Between a robot's elbow and its rolling forearm sits a reducer. Design the adapter that fixes the reducer's still half to the elbow.

Zero is the elbow's end face; heights go toward the forearm.
- Elbow: face 194 mm across, central bore 132 mm and 6 deep, eight M6 threads on a 168 mm circle. Below that bore it is hollow, about 124 mm across.
- Reducer: its mounting face is at 9 mm, with a 110 mm outside pilot. It has six M8 threads on an 84 mm circle and a 6 mm pin midway between two of them. The M8 screws come from the elbow's side.
- The reducer's input hub, 30 mm across, reaches down to 2 mm and spins.
- The forearm's rim, 192 mm across, turns at 14 mm.

Peak roll torque is 200 N m. The outstretched forearm adds 170 N m of bending at rest. 12 a year.

The part has to centre one pilot on another, so I turn it from 6061-T6 hollow bar.

A spigot of 131.85 mm, 5 deep, enters the elbow's bore. The flange is 194 mm across, flush with the elbow, and 12 thick. A recess 110 mm across and 3 deep takes the reducer at 9 mm. That leaves 14 mm of metal under the M8 heads. The 44 mm bore clears the spinning hub by 7 mm all round.

The forearm turns only 2 mm above the flange, so raised heads would foul it. The eight M6 screws are countersunk.

At 200 N m, each M8 screw's share is 200 / 0.042 / 6 = 790 N and each M6's 300 N, which friction under the clamped faces can hold. A 6.08 mm hole takes the pin, which only sets the angle. A drilled mark on the rim shows the zero position.

CAD program (build123d, mm):

```python
"""Roll ring."""

import math
from functools import cache
from build123d import *

def ring(circle, count, first=0, about=(0, 0)):
    turns = [math.radians(first + 360 * k / count) for k in range(count)]
    return [(about[0] + circle / 2 * math.cos(a), about[1] + circle / 2 * math.sin(a)) for a in turns]


def toward(length, degrees):
    return length * math.cos(math.radians(degrees)), length * math.sin(math.radians(degrees))


CLEAR = {3: 3.4, 4: 4.5, 5: 5.5, 6: 6.6, 8: 9, 10: 11, 12: 13.5, 16: 17.5}
ZERO_MARK = (3.5, 2.5)
PIN_PLAY = 0.08  # of a pin that only clocks what a close pilot centres
A2_AT = (435, 1042)
NECK = 98
LOWER_ARM = 560
A4_OFFSET = 25
FOREARM = 750
A4_RING = 12
A4_RING_SCREWS = ring(168, 8, 22.5)
A4_FIXED_SCREWS = ring(84, 6)
A4_PIN = toward(42, 30)
KNUCKLE = 106
ZERO_MARKS = {
    "Arm base": [((*toward(191, 225), 618), (*toward(1, 225), 0))],
    "Turret": [((*toward(191, 225), 660), (*toward(1, 225), 0))],
    "Shoulder housing": [((A2_AT[0], -NECK, A2_AT[1] - 130), (0, -1, 0))],
    "Lower arm": [((-126, 0, 178), (-1, 0, 0)), ((LOWER_ARM + 104, 0, 178), (1, 0, 0))],
    "Elbow housing": [((0, -A4_OFFSET - 98.5, 96), (0, -1, 0))],
    "Roll ring": [((97, 0, 6), (1, 0, 0))],
    "Forearm": [((187, 0, 95), (0, 0, 1)), ((FOREARM, -86, 54), (0, 0, 1))],
    "Wrist housing": [((0, KNUCKLE / 2, 62), (0, 1, 0))],
    "Wrist cap": [((51, 0, 15), (1, 0, 0))],
    "Tool flange": [((40, 0, 5), (1, 0, 0))],
}
ORIGIN = ((0, 0),)
CUT = Mode.SUBTRACT


def outline(corners):
    """A face through corners (x, y) or (x, y, radius)."""
    corners = [c for k, c in enumerate(corners) if math.dist(c[:2], corners[k - 1][:2]) > 1e-6]
    spots, runs = [Vector(c[0], c[1]) for c in corners], []
    for k, c in enumerate(corners):
        here = spots[k]
        back, on = (spots[k - 1] - here).normalized(), (spots[(k + 1) % len(spots)] - here).normalized()
        r, half = (c[2] if len(c) > 2 else 0), math.radians(back.get_angle(on)) / 2
        reach = r / math.tan(half) if r else 0
        runs.append((here + back * reach, here + (back + on).normalized() * (r / math.sin(half) - r) if r else None, here + on * reach))
    edges = []
    for (a, mid, b), (following, _, _) in zip(runs, runs[1:] + runs[:1]):
        if mid is not None:
            edges.append(Edge.make_three_point_arc(a, mid, b))
        if (following - b).length > 1e-6:
            edges.append(Edge.make_line(b, following))
    return Face(Wire(edges))


def rounds(d, z0, z1, spots=ORIGIN, on=Plane.XY, mode=Mode.ADD):
    with BuildSketch(on.offset(z0)) as sketch:
        with Locations(*spots):
            Circle(d / 2)
    extrude(sketch.sketch, z1 - z0, dir=on.z_dir, mode=mode)


def holes(d, z0, z1, spots=ORIGIN, on=Plane.XY):
    rounds(d, z0, z1, spots, on, CUT)


def turned(profile, spots=ORIGIN, on=Plane.XY, mode=Mode.ADD):
    """Revolves a profile of (diameter, z) or (diameter, z, corner radius) about z."""
    solid = Solid.revolve(Plane.XZ * outline([(p[0] / 2, *p[1:]) for p in profile]), 360, Axis.Z)
    add([on.location * Pos(x, y) * solid for x, y in spots], mode=mode)


def zero_marks(piece):
    """Drilled marks on both links of a joint, which stand in line at its mastering position."""
    d, depth = ZERO_MARK
    for at, outward in ZERO_MARKS[piece]:
        turned([(0, -depth), (d, 0.3 * d - depth), (d, 3), (0, 3)], on=Plane(at, z_dir=outward), mode=CUT)


def countersunk(m, z0, z1, spots):
    """Through holes for ISO 10642 heads at z1."""
    turned([(0, z0), (CLEAR[m], z0), (CLEAR[m], z1 - (2.24 * m - CLEAR[m]) / 2), (2.24 * m, z1), (0, z1)], spots, mode=CUT)


@cache
def make_a4_ring():
    with BuildPart() as part:
        turned([(44, -5), (130.9, -5), (131.85, -4.5), (131.85, 0), (194, 0), (194, A4_RING), (110, A4_RING), (110, A4_RING - 3), (44, A4_RING - 3)])
        countersunk(6, 0, A4_RING, A4_RING_SCREWS)
        holes(CLEAR[8], -5, A4_RING, A4_FIXED_SCREWS)
        holes(6 + PIN_PLAY, -5, A4_RING, [A4_PIN])
        zero_marks("Roll ring")
    return part.part


result = make_a4_ring()
```
